This soft part seals a fixed barrier in a swing drive's air chamber and cushions the vane at both ends.
- Datum: shaft axis and middle of the chamber; "up" is toward the barrier, and z runs toward the rear.
- Still faces: 21 bore and end walls at z ±7, with a 0.8 radius between them. The bore widens to radius 10.8 at z 2, where two housings meet.
- Moving face: nylon hub, 10 mm at z 0, drafted 0.6° and larger toward the rear. It ends at z ±6; the vane's soft rings carry its outline on to the end walls.
- Carrier: nylon arch, radius 6.8 to 9.5, with flanks 3.3 above the axis. At the top, a bed 3 wide at radius 9.5 and z ±6.
- Vane: its face, a 0.7 mm skin of 75 Shore A TPU on nylon, stands 2.7 above the axis at each end of the swing. Cushion and skin together should give half a degree at 0.35 N m and survive 1.5 N m.
- Air: up to 8 bar from either side, greased, 0 to 60 °C.
- Yearly need: 5,000.

Three jobs share one shot of 85 Shore A TPU over the carrier.

**Still faces:** a closed frame carries a bead 0.5 wide that stands 0.2 past the bore and end walls. That is 17% of the 1.2 mm from its bed, and it follows the bore's widening at the seam.

**Moving hub:** two undercut lips, 0.4 thick and 3.4 apart at their tips, are bent 0.15. Air presses the loaded one home. They follow the hub's draft, so the bend is the same along its length.

**Cushions:** each is 3 × 11 mm, centred at radius 7. Half a degree there is 7 × tan 0.5° = 0.06 mm, so its face stands 2.64 above the axis and meets the vane that much early. With only 0.66 mm of rubber over the flank, it stays stiff enough for a definite end position. At 0.35 N m it carries 0.35 / 0.007 = 50 N, or 1.5 MPa on its 33 mm². So thin a pad of 85 Shore A acts like some 40 MPa, so it gives 1.5 / 40 × 0.66 = 0.025 mm, or 0.2°. The vane's softer skin has to give the rest: measure the two together on the first mouldings.

A 0.7 mm lining under the arch joins cushions and lips, clear of the hub by 1.1.

The part in build123d (millimetres):

```python
"""Divider seal, drawn unsqueezed. Z runs along the shaft toward the rear; +Y is up, toward the barrier."""

import math
from build123d import *

CUSHION_ANGLE = 0.5
FRONT_L = 12
EDGE = 0.2  # radius on the cushions' edges
LEAD_IN = 0.3  # chamfer on the carrier's tenons
BORE_D = 21
CHAMBER_L = 14
CHAMBER_R = 0.8  # corner between bore and end wall
FLARE, FLARE_L = 0.3, 1  # both halves of the bore open at 17 degrees where they meet; the bead follows this outline
FRONT_WALL = 5
CHAMBER_MID = FRONT_WALL + CHAMBER_L / 2
PILOT_L = 2
JOINT_Z = FRONT_L + PILOT_L
SEAM_Z = JOINT_Z - CHAMBER_MID
END_PLAY = 0.2  # between the rigid cores and the end walls
CORE_L = CHAMBER_L - 2 * END_PLAY
SKIN = 0.7
DRAFT = 0.6
SLOPE = math.tan(math.radians(DRAFT))
CORNER_R = 0.5  # of the moulded cores
SQUEEZE = 0.2  # on metal
HUB_SQUEEZE = 0.15  # on the hub
LIP_T, LIP_L = 0.4, 1
HEEL_GAP = 0.3  # from the running face to the land between two lips
NOTCH_GAP, BACK_GAP = 0.6, 1.1  # from the running face to both sides of the undercut behind a lip
LIP_UNDERCUT = 0.6
HUB_D = 10
BLADE_T = 4
VANE_T = BLADE_T + 2 * SKIN
DIVIDER_LIPS = 3.4  # from tip to tip, along the hub
FRAME_W = 3  # the divider's seal
BEAD_W, BEAD_H = 0.5, 0.6  # its standing bead on the bore and end walls, squeezed by 17% of its bed
BED_L, BED_R = 12, 9.5  # the core under the bead
STRAP_L = 11  # carries the cushions
CUSHION_R, CUSHION_W = 7, 3  # wide and thin: with the vane's skin they give about half a degree at 6 bar
CUSHION_Y = VANE_T / 2 - CUSHION_R * math.tan(math.radians(CUSHION_ANGLE))
FLANK_Y = 3.3  # under the cushions
STRAP_R = HUB_D / 2 + BACK_GAP
ARCH_R = STRAP_R + SKIN
ARCH_WALL = 1.5
POCKET_FROM, POCKET_TO = 13, 28  # air pockets under the ports, degrees from the top
SLOT_R, SLOT_ANGLE, SLOT_ARC = 8.25, 47, 16  # curved slots in the end walls take the divider's tenons
SLOT_W, SLOT_DEPTH = 2.2, 1.6
TENON_PLAY = 0.1  # between the ribs
RIB_W, RIB_CRUSH = 1, 0.08  # a crush rib at each end and each side of a tenon, this much over the slot's size, leaves the divider no play
PAD_D = 1.2  # two crush pads at each end stop the divider on the end walls, so that its bead is squeezed alike on both
SHOE_W, SHOE_FROM, SHOE_TO = 2, 40, 64  # a shoe behind each flank carries the vane's blow into the bore; degrees from the top


def polar(radius, from_top):
    """A point so many degrees from +Y, toward +X."""
    return radius * math.sin(math.radians(from_top)), radius * math.cos(math.radians(from_top))


def tenon_outlines(width, arc=SLOT_ARC):
    """The two curved slots or tenons that hold one end of the divider."""
    with BuildSketch() as outlines:
        SlotArc(Edge.make_three_point_arc(*(polar(SLOT_R, SLOT_ANGLE + k * arc / 2) for k in (-1, 0, 1))), width)
        mirror(about=Plane.YZ)
    return outlines.sketch


def hub_r(z):
    """The hub is drafted one way only, so that no parting line crosses it."""
    return HUB_D / 2 + z * SLOPE


def chamber_section(across, over):
    """The chamber's outline on the +Y side, at x = across, grown by over."""
    end = CHAMBER_L / 2 + over
    tip, crest = (math.sqrt((BORE_D / 2 + over + flare) ** 2 - across**2) for flare in (0, FLARE))
    with BuildSketch(Plane.YZ.offset(across)) as section:
        Polygon((0, -end), (tip, -end), (tip, SEAM_Z - FLARE_L), (crest, SEAM_Z), (tip, SEAM_Z + FLARE_L), (tip, end), (0, end), align=None)
        fillet([section.vertices().sort_by_distance((tip, z, 0))[0] for z in (-end, end)], CHAMBER_R + over)
    return section.sketch


def chamber_slab(rows):
    """A solid through the chamber's outlines at (across, over)."""
    sections = [chamber_section(*row) for row in rows]
    with BuildPart() as slab:
        loft(sections, ruled=True)
    return slab.part


def both_sides(rows):
    return [(-across, over) for across, over in reversed(rows)] + rows


def arch(inner_r, outer_r, above):
    """The part of a ring that lies above a level."""
    with BuildSketch() as sketch:
        Circle(outer_r)
        Circle(inner_r, mode=Mode.SUBTRACT)
        with Locations((0, above)):
            Rectangle(BORE_D, BORE_D, align=(Align.CENTER, Align.MIN), mode=Mode.INTERSECT)
    return sketch.sketch


def make_divider_core():  # the air passes between its back and the bore to each flank
    body, backing, tenons = arch(ARCH_R, BED_R, FLANK_Y), arch(SLOT_R, BORE_D / 2, FLANK_Y), tenon_outlines(SLOT_W - TENON_PLAY)
    lengthwise, crests = tenon_outlines(RIB_W, 2 * SLOT_ARC), tenon_outlines(SLOT_W + RIB_CRUSH)
    with BuildSketch() as ribs:
        add(lengthwise)
        with Locations([Location(polar(SLOT_R, side * SLOT_ANGLE), -side * SLOT_ANGLE) for side in (-1, 1)]):
            Rectangle(RIB_W, 2 * SLOT_W)
        add(crests, mode=Mode.INTERSECT)
    with BuildSketch() as pockets:
        Polygon((0, 0), polar(BORE_D, POCKET_TO), polar(BORE_D, POCKET_FROM), align=None)
        Circle(ARCH_R + ARCH_WALL, mode=Mode.SUBTRACT)
        mirror(about=Plane.YZ)
    with BuildPart() as core:
        with BuildSketch() as outline:
            add(body)
            add(pockets.sketch, mode=Mode.SUBTRACT)
            fillet(outline.vertices(), CORNER_R)
        extrude(amount=CORE_L / 2)
        draft(core.faces().group_by(Axis.Z)[1], Plane.XY, DRAFT)
        with BuildSketch(Plane.XZ):  # bed for the seal
            with Locations((0, BED_L / 2)):
                RectangleRounded(FRAME_W, FRAME_W, CORNER_R, align=(Align.CENTER, Align.MIN))
        extrude(amount=BORE_D, both=True, mode=Mode.SUBTRACT)
        with BuildSketch(Plane.XY.offset(CORE_L / 2)):
            add(tenons)
        extrude(amount=SLOT_DEPTH)
        chamfer(core.edges().group_by(Axis.Z)[-1], LEAD_IN)
        with BuildSketch(Plane.XY.offset(CORE_L / 2)):  # the slots' chamfers lead the ribs in
            add(ribs.sketch)
        extrude(amount=SLOT_DEPTH - LEAD_IN)
        with BuildSketch(Plane.XY.offset(CORE_L / 2)):  # stop pads
            with Locations([polar(ARCH_R + ARCH_WALL / 2, side * (POCKET_FROM + POCKET_TO) / 2) for side in (-1, 1)]):
                Circle(PAD_D / 2)
        extrude(amount=END_PLAY)
        with BuildSketch() as shoes:  # the bore's mouth leads them in, and the air passes on both sides of them
            Polygon((0, 0), polar(BORE_D, SHOE_TO), polar(BORE_D, SHOE_FROM), align=None)
            mirror(about=Plane.YZ)
            add(backing, mode=Mode.INTERSECT)
            fillet(shoes.vertices(), CORNER_R)
        extrude(amount=SHOE_W / 2)
        mirror(about=Plane.XY)
    return core.part


tip, shoulder, length = DIVIDER_LIPS / 2, SQUEEZE - BEAD_H, CHAMBER_L + 2 * SQUEEZE
frame = chamber_slab(both_sides([(BEAD_W / 2, SQUEEZE), (BEAD_W / 2 + BEAD_H, shoulder), (FRAME_W / 2, shoulder)]))
lips = both_sides([(tip - LIP_L, -HEEL_GAP), (tip, HUB_SQUEEZE), (tip, HUB_SQUEEZE - LIP_T),
                   (tip - LIP_UNDERCUT, -NOTCH_GAP), (tip - LIP_UNDERCUT, -BACK_GAP - SKIN / 2)])
strap, core = arch(STRAP_R, ARCH_R + SKIN, CUSHION_Y + EDGE), make_divider_core()
with BuildPart() as seal:
    add(frame)
    Cylinder(STRAP_R, 2 * length, mode=Mode.SUBTRACT)
    for z in (-length / 2, length / 2):  # two lips, which follow the hub's draft
        with BuildSketch(Plane.XY.offset(z)):
            Polygon([polar(hub_r(z) - over, math.degrees(2 * along / HUB_D)) for along, over in lips], align=None)
    loft(ruled=True)
    with BuildSketch():
        with Locations((CUSHION_R, CUSHION_Y)):  # end cushion
            RectangleRounded(CUSHION_W, FLANK_Y + CORNER_R - CUSHION_Y, EDGE, align=(Align.CENTER, Align.MIN))
        mirror(about=Plane.YZ)
        add(strap)
    extrude(amount=STRAP_L / 2, both=True)
    add(core, mode=Mode.SUBTRACT)

result = seal.part
```
